Design the plate that joins a robot joint's gear to the next link. It passes 207 N m at peak, and the link must come off with a spanner from the side.

Datum: the face toward the link, z toward the gear.
- Link: a port of 111 bore, 5 deep, with its rim at z = 5. Ten M4 hexagon screws stand in it on a 100 circle, every 30° except 0° and 180°. Washers are 8 across, heads 8.1 over corners, tightened to 3 N m. At 0° the rim has a notch for a radial M3 screw, centred at z = 2.5.
- Gear: a ring of 85 outside, with its face at z = 8 and sixteen M4 on a 77 circle.
- A 14 mm shaft end turns in the middle from z = 7.2. Its lip seal is 14 x 20 x 3.
- Wire tube: a disc 24 x 2 with a 13 hub, four M2 on a 17 circle and a 2.5 dowel, flush with the datum.
- A rubber band of 113 seat closes the gap above the rim. Spanner room ends at z = 12.5.

The link's screws can't be reached from behind, so the plate has ten keyholes. Heads and washers pass 8.5 mm holes, the plate turns 8°, and the shanks lie in slots 4.5 wide. M4 at 3 N m pulls about 3,750 N, so friction carries 10 × 3,750 × 0.15 × 0.05 = 281 N m, over the 207 asked.

Nearly everything is round about one axis, so I turn it from 6061 and mill the keyholes. The pilot is 110.9 across. Above it a lip of 113 gives the band its seat. The rim is 6.5 thick, which leaves the spanner its room.

The middle is 8 thick, so sixteen M4 heads sink in 4.4 deep and keep 3.6 under them. A collar 3 high centres the gear's ring. A small boss makes the seal's seat deep enough, and a pocket 2 deep takes the tube's disc. The radial M3 thread sits at 0°, where there is no keyhole.

The part in CadQuery (millimetres):

```python
"""Large output flange."""

import math
import cadquery as cq

PITCH = {2: 0.4, 2.5: 0.45, 3: 0.5, 4: 0.7, 5: 0.8, 6: 1, 8: 1.25}
CLEAR = {2: 2.4, 2.5: 2.9, 3: 3.4, 4: 4.5, 5: 5.5, 6: 6.6, 8: 9}
COUNTERBORE = {3: (6, 3.3), 4: (7.5, 4.4), 6: (11, 8), 8: (15, 9)}
TIGHT = 0.02
LEAD = 0.5  # lead-in chamfer
RECESS = 5  # depth of a side port's pilot for the neighbour's flange
COUPLING_ANGLES = [a for a in range(0, 360, 30) if a % 180]  # ten screws in twelve places
LOCATOR = 3
LOCATOR_THREAD = 5
BAND_WALL = 1
DISC_D = 24
DISC = 2
DISC_HUB_D = 13
DISC_PCD = 17
DISC_DOWEL, DISC_DOWEL_AT = (2.5, 6), (DISC_PCD / 2, 0)  # it clocks the tube, and so the output's encoder, on the output flange
NOSE_SEAL = (14, 20, 3)
NOSE_BOSS = (24, 2)
QUARTERS = (45, 135, 225, 315)

port_d, out = 115, -72
face = out - RECESS
# Keyhole coupling
screw, coupling_pcd, keyhole_d, twist = 4, 100, 8.5, 8
pilot_d, flange, pilot_play = port_d - 4, 6.5, 0.1
# Hat-type strain wave gear, size 25, with its crossed roller bearing
spline_d, spline_front = 85, -69
spline_pcd, spline_angles = 77, [22.5 * k for k in range(16)]
flange_hub_d = 88


def tan(degrees):
    return math.tan(math.radians(degrees))


def polar(r, degrees):
    return r * math.cos(math.radians(degrees)), r * math.sin(math.radians(degrees))


def circle_of(pcd, angles):
    return [polar(pcd / 2, a) for a in angles]


def outline(profile):
    """Corners (radius, z) of a turned profile that is given as (diameter, z) or (diameter, z, chamfer)."""
    corners, points = [cq.Vector(p[0] / 2, p[1]) for p in profile], []
    for k, (corner, given) in enumerate(zip(corners, profile)):
        neighbours = (corners[k - 1], corners[(k + 1) % len(corners)])
        points += [corner + (n - corner).normalized() * given[2] for n in neighbours] if len(given) > 2 else [corner]
    return [(p.x, p.y) for p in points]


def locator_hole():
    """What drill and tap take out of the rim for the locator."""
    core = LOCATOR - PITCH[LOCATOR]
    depth = LOCATOR_THREAD + 3 * PITCH[LOCATOR]
    return (
        cq.Workplane("XY", origin=(pilot_d / 2, 0, RECESS / 2))
        .polyline([
            (0, 0), (0, LOCATOR / 2), (-LOCATOR_THREAD, LOCATOR / 2), (-LOCATOR_THREAD, core / 2),
            (-depth, core / 2), (-depth - core / 2 * tan(20), 0),
        ])
        .close()
        .revolve(360, (0, 0), (1, 0))
    )


def keyhole():
    r, w = coupling_pcd / 2, CLEAR[screw] / 2
    slot = (
        cq.Workplane("XY")
        .moveTo(r - w, 0)
        .threePointArc((r, -w), (r + w, 0))
        .threePointArc(polar(r + w, twist / 2), polar(r + w, twist))
        .lineTo(*polar(r - w, twist))
        .threePointArc(polar(r - w, twist / 2), (r - w, 0))
        .close()
        .extrude(flange)
    )
    return slot.union(cq.Workplane("XY").moveTo(*polar(r, twist)).circle(keyhole_d / 2).extrude(flange))


web, lip = spline_front - face, port_d - 2 * BAND_WALL
boss_d, boss = NOSE_BOSS
seat, floor = NOSE_SEAL[1], web + boss - NOSE_SEAL[2]
profile = [
    (DISC_D + 0.4, 0, 0.3),
    # Pilot and lip of a keyhole flange
    (pilot_d - pilot_play, 0, LEAD), (pilot_d - pilot_play, RECESS + 0.1), (lip, RECESS + 0.1), (lip, flange), (flange_hub_d, flange),
    (flange_hub_d, web + 3, 0.3), (spline_d, web + 3, LEAD), (spline_d, web),
    (boss_d, web), (boss_d, web + boss), (seat, web + boss, 0.3), (seat, floor),
    (DISC_HUB_D, floor, LEAD), (DISC_HUB_D, DISC, 0.3), (DISC_D + 0.4, DISC),
]
part = cq.Workplane("XZ").polyline(outline(profile)).close().revolve(360, (0, 0), (0, 1))

slot = keyhole()
for a in COUPLING_ANGLES:
    part = part.cut(slot.rotate((0, 0, 0), (0, 0, 1), a))

bore, depth = COUNTERBORE[screw]
underside = cq.Workplane(cq.Plane((0, 0, 0), (1, 0, 0), (0, 0, -1)))
part = (
    part.copyWorkplane(underside)
    .pushPoints(circle_of(spline_pcd, spline_angles))
    .cboreHole(CLEAR[screw], bore, depth)
    .pushPoints(circle_of(DISC_PCD, QUARTERS))
    .hole(2)
    .pushPoints([DISC_DOWEL_AT])
    .hole(DISC_DOWEL[0] - TIGHT)
)

result = part.cut(locator_hole())
```
